Please do a removable cover for an access window in the side of an indoor rail cart. The window is 330 mm along the cart and 360 mm up the slope, with 20 mm corners, in a flat 12 mm plate that leans out 21°. Four tapped M8 holes surround it on 360 (along) by 260 mm, centred on the window. The plate ends 215 mm from the window's middle on one side, and another opening begins 265 mm from it on the other.

Behind it are a brake or fused supply gear, so it keeps out hands, dropped tools and coarse dirt; it needn't be watertight. One person takes it off with a spanner a few times a year while crouching beside the cart. Each cart has two, so 60 a year.

Low weight matters most here, since one crouching person holds the cover while undoing it. Flat S235 sheet, 3 mm thick, is stiff enough over a 330 mm window and weighs 390 × 390 × 3 mm × 7.85 g/cm³ = 3.6 kg. It is laser-cut and painted, with no folds, because it lies on a flat plate.

It laps the window by 30 mm at the sides, where the bolts are, and by 15 mm above and below. The bolt holes then sit 15 mm from the sheet's edge and 15 mm outside the window. At 195 mm from the middle, its edge stays within the plate's end at 215.

The holes are 9 mm for M8, which takes up the error of threads drilled after welding. The corners have a 10 mm radius, so they don't catch hands or clothing.

The part in CadQuery (millimetres):

```python
"""Service cover."""

import cadquery as cq

service_window = (330, 360)
service_lap, service_t, service_bolt_pitch = (30, 15), 3, (360, 260)
clearance = {4: 4.5, 5: 5.5, 6: 6.6, 8: 9, 10: 11, 12: 13.5, 16: 17.5, 20: 22}

length, width = [size + 2 * lap for size, lap in zip(service_window, service_lap)]

result = (
    cq.Workplane("XY")
    .box(length, width, service_t, centered=(True, True, False))
    .edges("|Z")
    .fillet(10)
    .faces(">Z")
    .workplane(origin=(0, 0, service_t))
    .rarray(*service_bolt_pitch, 2, 2)
    .hole(clearance[8])
)
```
